This is the upper arm of a climbing robot, between shoulder and elbow, with a servo for each joint. Datum: the shoulder axis; x toward the elbow, z along the axis.

- Servos: 40.2 mm wide, from 13 mm before the output axis to 48.1 mm behind it, 41 mm deep, 34 mm between the outer faces of the flanges. M2.5 flange holes are 17.3 mm to either side, 4 mm before and 18 and 40 mm behind the axis; two more are 11 mm to either side, 45.3 mm behind it. Between the flanges a middle 28 mm wide stands out to the full depth, as far as 42 mm behind the axis at the front and 26.5 mm at the back.
- Shoulder servo: axis at x = 31.5, front at z = 32 facing down, nose toward the shoulder.
- Elbow servo: axis at x = 166, front at z = 73 facing up, nose outward. It slides in from the end. Its gear stage sits on the face z = 73, screwed through the flange holes 4 mm before and 18 mm behind the axis.
- A shoulder bracket meets the face z = 32 with M3 screws at y = ±25: x = 50 and 57.5 from its side, 24 and 34 from ours.
- Leads pass the shoulder servo on both sides; a 9.5 mm loom leaves through the lower face before the elbow.
- Elbow torque 18 N m at stall.
- 2 a year.

The servos fill most of this arm, so it is a shell round them: 52 mm wide (59 mm at the bracket) and 41 mm deep, with 3.5 mm plates over the flanges and 5.6 mm side walls. Channels in the walls let the leads past the shoulder servo, and a side window reaches its plug.

At the elbow the shell becomes four prongs that grip the servo by its flanges, with 0.3 mm of play and a lead-in; the screws close the play. Just before that servo only the two plates remain, 42 mm wide. They bend in their own plane, so 18 N m gives 18,000 / (2 × 3.5 × 42² / 6) = 9 MPa. The weakest place is at x = 126, where the upper plate is two strips 6.8 mm wide, each with a countersunk hole that leaves 11.8 mm². Half the torque loads each strip with 9,000 / 35.2 = 256 N, or 22 MPa. ABS printed this way bears some 30 MPa, so it holds at stall, with little to spare.

A 16 mm hole at x = 107.5 lets the loom out. Heat-set inserts and deep screw holes join the bracket from both sides.

ABS copes with warm servo cases. The inner face lies on the bed, so bending runs along the layers, and the supports come out through the open ends.

CAD program (FreeCAD, mm):

```python
"""Drive link."""

import FreeCAD as App
import Part
from FreeCAD import Vector

UPPER = 166  # shoulder axis to elbow axis
PUSH, RUN = 0.2, 0.3  # play of printed pieces that are pushed together, or run
LEAD_IN = 0.5
CLEARANCE = {2: 2.4, 2.5: 2.9, 2.6: 2.9, 3: 3.4, 4: 4.5}
COUNTERBORE = {2: 4.3, 2.5: 5, 2.6: 5.3, 3: 6, 4: 7.5}
SUNK_HEAD = 5.6  # ISO 10642 M2.5
INSERT_ROOM = 1  # below a heat-set insert
MX_TAIL = 48.1
MX_HALF = 20.1
MX_DEPTH = 41
MX_STEP, MX_CROWN_HALF, MX_CROWN, MX_BACK_CROWN = 3.5, 14, 42, 26.5
MX_ROWS, MX_SIDE, MX_END_ROW, MX_END_SIDE = (4, -18, -40), 17.3, -45.3, 11
LINK_IN = 32
LINK_OUT = LINK_IN + MX_DEPTH
ROOM_Z = (LINK_IN + MX_STEP, LINK_OUT - MX_STEP)
ROOM_HALF = MX_HALF + RUN
PRONG_HALF, PRONG_END = 21, 173
LOOM_HOLE_X, LOOM_HOLE_D = 107.5, 16
LINK_START = 19
BOX_HALF = 36.5
DRIVE_HALF, DRIVE_END, DRIVE_BLEND, DRIVE_ARCH = 26, 114, 4, 98
DRIVE_PAD_TOP, DRIVE_SLANT_X = 45, (38, 45)
CHANNEL_HALF, CHANNEL_Z = 24.2, (47, 58)  # leads pass beside the shoulder servo
PLUG_WINDOW_X, PLUG_WINDOW_Z = (52, 76), (46, 59)  # opens on the shoulder servo's socket
LUG_R = 29.5
LUG_END = 72
DRIVE_LUG_SCREWS = [(x, y) for x in (50, 57.5) for y in (-25, 25)]
DRIVE_LINK_SCREWS = [(x, y) for x in (24, 34) for y in (-25, 25)]
LUG_GRIP = 6  # under the heads of the bracket's screws
SHOULDER_CENTRES = 31.5
UP, DOWN = Vector(0, 0, 1), Vector(0, 0, -1)


def both(half):
    return (-half, half)


def at_height(spots, z):
    return [Vector(x, y, z) for x, y in spots]


def block(xs, ys, zs):
    size = [abs(span[1] - span[0]) for span in (xs, ys, zs)]
    return Part.makeBox(*size, Vector(min(xs), min(ys), min(zs)))


def prism(points, half):
    outline = [Vector(x, -half, z) for x, z in points]
    face = Part.Face(Part.makePolygon(outline + outline[:1]))
    return face.extrude(Vector(0, 2 * half, 0))


def holes(spots, way, d, depth):
    return [Part.makeCylinder(d / 2, depth, spot, way) for spot in spots]


def cones(spots, way, d, to_d):
    return [Part.makeCone(d / 2, to_d / 2, abs(d - to_d) / 2, spot, way) for spot in spots]


def seats(spots, way, d, depth):
    """Bores with a lead-in chamfer."""
    return holes(spots, way, d, depth) + cones(spots, way, d + 2 * LEAD_IN, d)


def screw_holes(seats_at, way, size, grip, sink=0):
    """Clearance holes from the heads' seats along the screws, with counterbores behind the seats."""
    cuts = holes(seats_at, way, CLEARANCE[size], grip)
    if sink:
        cuts += holes(seats_at, way * -1, COUNTERBORE[size], sink)
    return cuts


def sunk_holes(spots, way, grip, head=SUNK_HEAD):
    return holes(spots, way, CLEARANCE[2.5], grip) + cones(spots, way, head, CLEARANCE[2.5])


def insert_holes(spots, way, size, length, room=INSERT_ROOM):
    return holes(spots, way, size + 1, length + room)


def ramp(x, z, length, rise, half):
    """Cuts a lead-in where a face at the height z ends at x."""
    return prism([(x, z), (x + length, z), (x, z + rise)], half)


def servo_holes(axis_x, way, rows):
    return [(axis_x + way * x, y) for x in rows for y in both(MX_SIDE)]


def servo_end_holes(axis_x, way):
    return [(axis_x + way * MX_END_ROW, y) for y in both(MX_END_SIDE)]


def elbow_fork(arch_x):
    """Cuts a link's end into the four prongs that hold the elbow servo by its flanges."""
    cuts = [block((UPPER - MX_TAIL - RUN, PRONG_END), both(PRONG_HALF), (ROOM_Z[0] - RUN, ROOM_Z[0]))]  # play, which the screws close
    for z, rise in ((ROOM_Z[0] - RUN, -LEAD_IN), (ROOM_Z[1], LEAD_IN)):
        cuts.append(ramp(PRONG_END, z, -1, rise, PRONG_HALF))
    radius = (ROOM_Z[1] - ROOM_Z[0]) / 2
    low = Vector(arch_x + radius, -BOX_HALF, ROOM_Z[0])
    crown = Vector(arch_x, -BOX_HALF, sum(ROOM_Z) / 2)
    high = Vector(arch_x + radius, -BOX_HALF, ROOM_Z[1])
    end_high = Vector(PRONG_END, -BOX_HALF, ROOM_Z[1])
    end_low = Vector(PRONG_END, -BOX_HALF, ROOM_Z[0])
    arch = Part.Wire([
        Part.Arc(low, crown, high).toShape(),
        Part.LineSegment(high, end_high).toShape(),
        Part.LineSegment(end_high, end_low).toShape(),
        Part.LineSegment(end_low, low).toShape(),
    ])
    cuts.append(Part.Face(arch).extrude(Vector(0, 2 * BOX_HALF, 0)))
    cuts.append(block((UPPER - MX_CROWN - PUSH, PRONG_END), both(MX_CROWN_HALF + PUSH), (ROOM_Z[1], LINK_OUT)))
    cuts.append(block((UPPER - MX_BACK_CROWN - PUSH, PRONG_END), both(MX_CROWN_HALF + PUSH), (LINK_IN, ROOM_Z[0])))
    cuts += sunk_holes(at_height(servo_holes(UPPER, 1, MX_ROWS[2:]), LINK_OUT), DOWN, MX_STEP)
    cuts += screw_holes(at_height(servo_holes(UPPER, 1, MX_ROWS[:2]) + servo_end_holes(UPPER, 1), LINK_OUT), DOWN, 2.5, MX_STEP)
    cuts += sunk_holes(at_height(servo_holes(UPPER, 1, MX_ROWS[::2]), LINK_IN), UP, MX_STEP)
    cuts += screw_holes(at_height(servo_holes(UPPER, 1, MX_ROWS[1:2]), LINK_IN), UP, 2.5, MX_STEP)
    cuts += screw_holes(at_height(servo_end_holes(UPPER, 1), LINK_IN + 2), UP, 2.5, MX_STEP - 2, 2)
    cuts += seats([Vector(LOOM_HOLE_X, 0, LINK_IN)], UP, LOOM_HOLE_D, MX_STEP)
    return cuts


link = block((LINK_START, DRIVE_END), both(DRIVE_HALF), (LINK_IN, LINK_OUT))
link = link.fuse(block((DRIVE_END, PRONG_END), both(PRONG_HALF), (LINK_IN, LINK_OUT))).removeSplitter()
corners = [
    e for e in link.Edges
    if e.BoundBox.ZLength > 1
    and abs(e.CenterOfMass.x - DRIVE_END) < 0.01
    and abs(e.CenterOfMass.y) < DRIVE_HALF - 1
]
link = link.makeFillet(DRIVE_BLEND, corners)
link = link.fuse(block((LINK_START, LUG_END), both(LUG_R), (LINK_IN, DRIVE_PAD_TOP))).removeSplitter()

# slanted flanks beside the shoulder servo
cuts = [prism([(LINK_START, DRIVE_PAD_TOP), (DRIVE_SLANT_X[0], DRIVE_PAD_TOP), (DRIVE_SLANT_X[1], LINK_OUT), (LINK_START, LINK_OUT)], LUG_R)]
cuts.append(block((LINK_START, PRONG_END), both(ROOM_HALF), ROOM_Z))
cuts.append(block((LINK_START, DRIVE_SLANT_X[1]), both(ROOM_HALF), (ROOM_Z[1], LINK_OUT)))
cuts.append(block((LINK_START, SHOULDER_CENTRES + MX_CROWN + PUSH), both(MX_CROWN_HALF + PUSH), (LINK_IN, LINK_OUT)))
cuts.append(block((LINK_START, SHOULDER_CENTRES + MX_TAIL + RUN), both(ROOM_HALF), (ROOM_Z[1], ROOM_Z[1] + RUN)))  # play for the shoulder servo
cuts.append(ramp(DRIVE_SLANT_X[1], ROOM_Z[1] + RUN, 2, 1, ROOM_HALF))
cuts.append(ramp(LINK_START, ROOM_Z[0], 2, -1, ROOM_HALF))
cuts.append(block((LINK_START, DRIVE_ARCH - 6), both(CHANNEL_HALF), CHANNEL_Z))
window = block(PLUG_WINDOW_X, (0, DRIVE_HALF), PLUG_WINDOW_Z)
cuts.append(window.makeFillet(4, [e for e in window.Edges if e.BoundBox.YLength > 1]))
cuts += elbow_fork(DRIVE_ARCH)
sides, ends = servo_holes(SHOULDER_CENTRES, -1, MX_ROWS[1:]), servo_end_holes(SHOULDER_CENTRES, -1)
cuts += sunk_holes(at_height(sides, LINK_IN), UP, MX_STEP)
cuts += sunk_holes(at_height(sides, LINK_OUT), DOWN, MX_STEP)
cuts += screw_holes(at_height(ends, LINK_IN + 2), UP, 2.5, MX_STEP - 2, 2)
cuts += insert_holes(at_height(DRIVE_LUG_SCREWS, LINK_IN), UP, 3, 6)
cuts += screw_holes(at_height(DRIVE_LINK_SCREWS, LINK_IN + LUG_GRIP), DOWN, 3, LUG_GRIP, MX_DEPTH)
for tool in cuts:
    link = link.cut(tool)

result = link.removeSplitter()
Part.show(result)
```
